- Connects one unstripped wire to the circuit board of a network jack. Eight in each jack, 16 million a year.
- Wire: solid copper, 22 to 26 AWG (0.64 to 0.40 mm), driven in by a 110 punch-down tool.
- Depths run down from the board's underside, in mm. The wire comes to rest across the blade, its centre at about 10.
- Plastic pocket: 3.0 long, 1.8 wide at the middle, with V-shaped ends; 12.8 deep, closing by 0.5 degrees a side. Nothing else holds the blade before soldering.
- Board: 1.6 thick, with a plated slot of 2.1 x 0.7.
- Current 1.5 A, indoors, -10 to 60 °C. The joint must stay tight for years without care.

A joint that stays tight for years needs a spring, so the blade is phosphor bronze in spring temper, 0.4 thick. At 16 million a year it comes off a progressive die and is then tinned.

The slit is 0.32 wide: less than the thinnest copper, and 0.8 of the strip's thickness, which a punch still stands. It runs from the tip, at 12.6, up to 6.5, so the wire rests about 3.5 from its root and the tines can spring. They taper from 2.9 across both to 2.0 at the tip. A funnel 1.5 wide leads the wire in, and its edges cut the insulation. The slit's root is rounded by 0.15.

Barbs 3.26 across bite 0.14 into each end of the pocket. The tail is 1.8 wide, so it carries 1.5 A / 0.72 mm² = 2.1 A/mm², and it stands 0.7 out of the board for soldering. The shoulders beside it stop against the board.

The part in OpenSCAD (millimetres):

```openscad
// IDC blade. Lies flat: the tail points to +y, the fork to -y, and the shoulder is at y = 0.

$fn = 96;
eps = 0.01;

board_z = 14.4;
board_t = 1.6;
tail_top = board_z + board_t + 0.7;

blade_t = 0.4;
blade_w = 2.9;
tip_w = 2;
blade_l = 12.6;
blade_tail = 1.8;

// a barb on each edge bites 0.14 into the seat
grip_w = 3.26;
grip_d = 1.2;
grip_l = 1.2;

slit_w = 0.32;
slit_d = 6.5;
slit_r = 0.15;
funnel_w = 1.5;
funnel_l = 1.2;

// A closed outline from its right half.
function symmetric(half) = concat(
    half,
    [for (i = [len(half) - 1 : -1 : 0]) [-half[i][0], half[i][1]]]
);

// The arc of radius r that rounds corner b, on the way from a to c.
function fillet(a, b, c, r) =
    let (
        u = (a - b) / norm(a - b),
        v = (c - b) / norm(c - b),
        h = acos(u * v) / 2,
        centre = b + (u + v) / norm(u + v) * r / sin(h),
        start = b + u * r / tan(h) - centre,
        from = atan2(start[1], start[0]),
        sweep = sign(cross(b - a, c - b)) * (180 - 2 * h),
        n = ceil(abs(sweep) / 360 * $fn)
    )
    [for (i = [0 : n]) centre + r * [cos(from + sweep * i / n), sin(from + sweep * i / n)]];

blade_half = [
    [tip_w / 2, -blade_l],
    each fillet([tip_w / 2, -blade_l], [blade_w / 2, -slit_d], [blade_w / 2, -grip_d - grip_l], slit_r),
    [blade_w / 2, -grip_d - grip_l],
    [grip_w / 2, -grip_d],
    [blade_w / 2, -grip_d],
    [blade_w / 2, 0],
    [blade_tail / 2, 0],
    [blade_tail / 2, tail_top - board_z - 0.4],
    [blade_tail / 2 - 0.15, tail_top - board_z]
];

slit_half = [
    [funnel_w / 2, -blade_l - eps],
    [funnel_w / 2, -blade_l],
    [slit_w / 2, funnel_l - blade_l],
    each fillet([slit_w / 2, funnel_l - blade_l], [slit_w / 2, -slit_d], [-slit_w / 2, -slit_d], slit_r)
];

module flat() {
    difference() {
        polygon(symmetric(blade_half));
        polygon(symmetric(slit_half));  // the funnel's edges cut the insulation
    }
}

linear_extrude(height = blade_t, center = true)
    flat();
```
